A doll wardrobe's top closes the carcass and holds the upper door pivots. From the middle of its front edge: two 9 mm uprights stand beneath, centred at x = ±175.5, outer faces 360 apart and 180 deep, their ends drilled 4 mm x 15 deep at y = 18 and 162 and 2 mm x 22 deep at 35 and 145. A 3 mm back sheet, 349 wide, front face at y = 172, rises 3.5 mm above the uprights. Flanged bushes, 5.5 mm in diameter and 5.25 long below the flange, sit at (±164, 8), each with up to 255 N sideways. A door catch hangs beneath on two 3 x 8 screws at (±15.5, 20.6), through 1.5 mm ears. A 9 mm ornamental board stands above, flush in front, drilled underneath 4 mm x 15 deep at x = ±130 and 2 mm x 22 deep at -60, 0 and 60. Children handle it; 10,000 a year.

The pivots decide the accuracy. Two 4 mm dowels in each upright locate the board, and four 3 x 30 screws from above only clamp it. Bush seats and catch pilots are drilled in the same face, so the catch needs no adjustment.

It is 9 mm plywood, 360 x 180, routed from both faces and varnished. Each bush presses into a 5.4 mm seat, 6 deep, with 5.3 mm of wood in front. The load there is 255 / (5.5 x 5.25) = 8.8 MPa. The catch's pilots are 7 deep and stay 2 mm short of the upper face.

The back's groove, 3.6 wide and 4 deep, stops 3.7 mm short of each end, so it does not show from the side. Two dowels and three screws from below hold the ornamental board, so the heads of those three don't show from above. The edges round both faces have a 1 mm radius.

The part in CadQuery (millimetres):

```python
"""Top."""

import cadquery as cq

HANDS = (-1, 1)
WIDTH = 360
DEPTH = 180
BOARD = 9
EASE = 1  # radius on the edges that a hand meets
INNER = WIDTH - 2 * BOARD
SHEET = 3
GROOVE_W = 3.6
GROOVE_DEEP = 4
SHEET_PLAY = 0.5  # at each edge in a groove
BACK_Y = 172
BACK_GROOVE_Y = BACK_Y + SHEET / 2
BACK_W = INNER + 2 * (GROOVE_DEEP - SHEET_PLAY)
CLEAR_D = 3.2
SINK_D = 6
PILOT_D = 2
PAN_PILOT_DEEP = 7
DOWEL_D = 4
DOWEL_IN_FACE = 6
TOP_SCREW_YS = (35, 145)
TOP_DOWEL_YS = (18, 162)  # they locate the top, and so the upper pivots
CROWN_DOWEL_XS = (-130, 130)
CROWN_SCREW_XS = (-60, 0, 60)  # up through the top
BUSH_SEAT_D, BUSH_SEAT_DEEP = 5.4, 6  # pressed in; the pin's collar then traps the flange
SIDE_GAP = 2
DOOR_SET_BACK = 3.5  # this leaves 5 of plywood in front of the bushes
HEEL = 5  # from the pivot to the hinged edge; up to the stop the gap at the side stays under 4, too narrow for a finger
PIVOT_X, PIVOT_Y = INNER / 2 - SIDE_GAP - HEEL, DOOR_SET_BACK + BOARD / 2
CATCH_W = 13
CATCH_SCREW_X = 15.5  # round holes: the top's pilots place the catch, and a slam cannot shift it
POLE_PROUD = 0.8
STRIKE_T = 1.2
CATCH_Y = DOOR_SET_BACK + BOARD + STRIKE_T
CATCH_MID = (CATCH_W + POLE_PROUD) / 2
TOP_SCREWS = [(hand * (WIDTH - BOARD) / 2, y) for hand in HANDS for y in TOP_SCREW_YS]
TOP_DOWELS = [(hand * (WIDTH - BOARD) / 2, y) for hand in HANDS for y in TOP_DOWEL_YS]
CROWN_DOWELS = [(x, BOARD / 2) for x in CROWN_DOWEL_XS]
CROWN_SCREWS = [(x, BOARD / 2) for x in CROWN_SCREW_XS]
CATCH_SCREWS = [(hand * CATCH_SCREW_X, CATCH_Y + CATCH_MID) for hand in HANDS]
PIVOTS = [(hand * PIVOT_X, PIVOT_Y) for hand in HANDS]

# The board, with the edges round both faces eased
top = (
    cq.Workplane("XY")
    .box(WIDTH, DEPTH, BOARD, centered=(True, False, False))
    .faces("|Z")
    .edges()
    .fillet(EASE)
)

# Lower face: a routed groove with round ends, then the blind holes
top = (
    top.copyWorkplane(cq.Workplane("XY"))
    .pushPoints([(0, BACK_GROOVE_Y)])
    .slot2D(BACK_W + GROOVE_W, GROOVE_W)
    .cutBlind(GROOVE_DEEP)
    .pushPoints(PIVOTS)
    .circle(BUSH_SEAT_D / 2)
    .cutBlind(BUSH_SEAT_DEEP)
    .pushPoints(CATCH_SCREWS)
    .circle(PILOT_D / 2)
    .cutBlind(PAN_PILOT_DEEP)
    .pushPoints(TOP_DOWELS)
    .circle(DOWEL_D / 2)
    .cutBlind(DOWEL_IN_FACE)
)

# Upper face
top = (
    top.copyWorkplane(cq.Workplane("XY", origin=(0, 0, BOARD)))
    .pushPoints(CROWN_DOWELS)
    .circle(DOWEL_D / 2)
    .cutBlind(-DOWEL_IN_FACE)
    .pushPoints(TOP_SCREWS)
    .cskHole(CLEAR_D, SINK_D, 90)
)

# Crown screws, sunk in the lower face; the YX plane looks down and swaps x and y
top = (
    top.copyWorkplane(cq.Workplane("YX"))
    .pushPoints([(y, x) for x, y in CROWN_SCREWS])
    .cskHole(CLEAR_D, SINK_D, 90)
)

result = top
```
